Between a coil spring and two gripping jaws in a rivet tool, we need a part that keeps the jaws forward and helps to part them, while broken mandrels up to 2.95 mm thick fall through it. It slides in a 9.25 mm bore that, forward of a datum plane, narrows at 10 degrees a side; when the jaws are shut, their rear faces, sloping at 30 degrees to the cross plane, meet on the axis 2.0 mm ahead of that plane. The spring, 8.4 mm outside and 6.8 mm inside, presses with 7 to 12 N and must seat 7.1 mm behind the plane; yearly need is 50,000.

The front is a wedge with two 30 degree faces that lie on the jaws' rear faces. It ends in a 0.6 mm flat ridge, since a knife edge would chip after hardening. With the jaws shut the ridge reaches 1.9 mm into the narrowing bore, where a full 9 mm body would jam. The body therefore tapers to 8 mm over its first 2.8 mm.

Behind that, 6.2 mm of 9 mm cylinder guides it with 0.25 mm of play. The body is 9 mm long, which puts the spring's seat where it is asked for. A 6.5 mm spigot, 4 mm long, centres the spring. The through bore is 3.5 mm, so a 2.95 mm stub has 0.55 mm to spare.

It is turned from C45 bar, the wedge is milled, and the piece is hardened against wear.

CAD program (OpenSCAD, mm):

```openscad
// Pusher. The origin is on the axis at the front ridge, 1.9 mm ahead of the brief's datum plane when the jaws are shut; z runs to the rear.

$fn = 96;

EDGE = 0.5;
BEVEL = 30;
PUSHER_D = 9;
PUSHER_L = 9;
PUSHER_NOSE = 2.8;
PUSHER_BORE = 3.5;
SPIGOT_D = 6.5;
SPIGOT_L = 4;
RIDGE_W = 0.6;

end = PUSHER_L + SPIGOT_L;
eps = 0.01;

module plunger() {
    rotate_extrude()
        polygon([
            [PUSHER_BORE / 2, 0],
            [PUSHER_D / 2 - EDGE, 0],
            [PUSHER_D / 2, PUSHER_NOSE],
            [PUSHER_D / 2, PUSHER_L],
            [SPIGOT_D / 2, PUSHER_L],
            [SPIGOT_D / 2, end],
            [PUSHER_BORE / 2, end]
        ]);
}

module bevel() {
    rotate([90, 0, 0])
        linear_extrude(height = 2 * PUSHER_D, center = true)
            polygon([
                [RIDGE_W / 2, 0],
                [RIDGE_W / 2, -eps],
                [PUSHER_D, -eps],
                [PUSHER_D, (PUSHER_D - RIDGE_W / 2) * tan(BEVEL)]
            ]);
}

module pusher() {
    difference() {
        plunger();
        bevel();
        mirror([1, 0, 0]) bevel();
    }
}

pusher();
```
